- Carries the tilting head of a therapy machine on the side of its steel carriage, and ends the tilt.
- Datum: the tilt axis; x backward, y up.
- Carriage side: flat, x −16 to 16 between rounded edges, y −75 to 72.
- Tilt pin: 21.9 mm stub at the datum.
- Jack nut: swivelling shank, 15.95 mm, at (70, −50). The jack's force acts 8.7 mm outside the plate's face, roughly along x.
- Head: its flat back stands 25.65 mm in front of the axis when upright. It must stop at 15° nose down and 20° nose up.
- Keep clear of a hand lever: radius 25 round (55, −5).
- Jack force: 0.8 kN in use, 3.4 kN if the knob is forced against the lower stop.
- 200 a year.

Everything here lies in one plane, so it can be one laser-cut plate, of mild steel because it is welded to the carriage. The same outline can make the stops: two lobes of 14 mm radius, about 42 mm above and below the axis, placed so that the head's back lies on them at exactly 15° and 20°. They need no adjusting.

A long arm reaches back to the jack nut and ends in a 15 mm radius. Its upper edge is hollowed by a 27 mm radius for the hand lever, which leaves it 31 mm high. The jack pulls 13.5 mm from the plate's middle. Forced to 3.4 kN, that is 46 N m on a section of 31 × 9.53 mm, about 98 N/mm² in bending and 12 in compression. Mild steel yields at 235, so 9.53 mm is enough.

The 22 and 16 mm seats are finished in one jig, because their distance sets the jack's geometry. The nut's seat has a 0.5 mm lead-in.

The model, in FreeCAD:

```python
"""Tilt plate. Its two front lobes meet the back of the chassis at the ends of the tilt; its long arm carries the jack's nut."""

import math
import FreeCAD as App
import Part
from FreeCAD import Vector

LEAD_IN = 0.5  # the chamfer on what is put together
TILT_RANGE = (-15, 20)
TILT_PLATE_T, TILT_BOSS_R, TILT_LOBE_R, TILT_STOP_ARM = 9.53, 22, 14, 40
TILT_HOLLOW, TILT_HOLLOW_R = Vector(55, -5, 0), 27  # the plate's upper edge keeps clear of the column's lever
TRUNNION_NUT_AT = Vector(70, -50, 0)
TRUNNION_LUG_R = 15
TRUNNION_SHANK = 16
TILT_STUB_D = 22
CHASSIS_Y = -32
CHASSIS_T = 6.35
TILT_BACK = -CHASSIS_Y - CHASSIS_T


def turned(v, angle):
    return App.Rotation(Vector(0, 0, 1), angle).multVec(v)


low, high = [turned(Vector(TILT_BACK - TILT_LOBE_R, way * TILT_STOP_ARM, 0), 180 - tilt) for tilt, way in zip(TILT_RANGE, (1, -1))]
rim = [(low, TILT_LOBE_R), (TRUNNION_NUT_AT, TRUNNION_LUG_R), (TILT_HOLLOW, -TILT_HOLLOW_R), (high, TILT_LOBE_R), (Vector(0, 0, 0), TILT_BOSS_R)]
following = rim[1:] + rim[:1]

# the outward normal of each straight side, tangent to two neighbouring arcs
outward = []
for (a, ra), (b, rb) in zip(rim, following):
    along = b - a
    angle = math.degrees(math.acos((ra - rb) / along.Length))
    outward.append(turned(along * (1 / along.Length), -angle))

edges = []
for i, (centre, radius) in enumerate(rim):
    middle = outward[i - 1] + outward[i]
    middle = middle * (1 / middle.Length)
    start = centre + outward[i - 1] * radius
    end = centre + outward[i] * radius
    edges.append(Part.Arc(start, centre + middle * radius, end).toShape())
    b, rb = following[i]
    edges.append(Part.LineSegment(end, b + outward[i] * rb).toShape())

plate = Part.Face(Part.Wire(edges)).extrude(Vector(0, 0, TILT_PLATE_T))
plate = plate.cut(Part.makeCylinder(TILT_STUB_D / 2, TILT_PLATE_T))
plate = plate.cut(Part.makeCylinder(TRUNNION_SHANK / 2, TILT_PLATE_T, TRUNNION_NUT_AT))
plate = plate.cut(Part.makeCone(TRUNNION_SHANK / 2 + LEAD_IN, TRUNNION_SHANK / 2, LEAD_IN, TRUNNION_NUT_AT))

result = plate
Part.show(result)
```
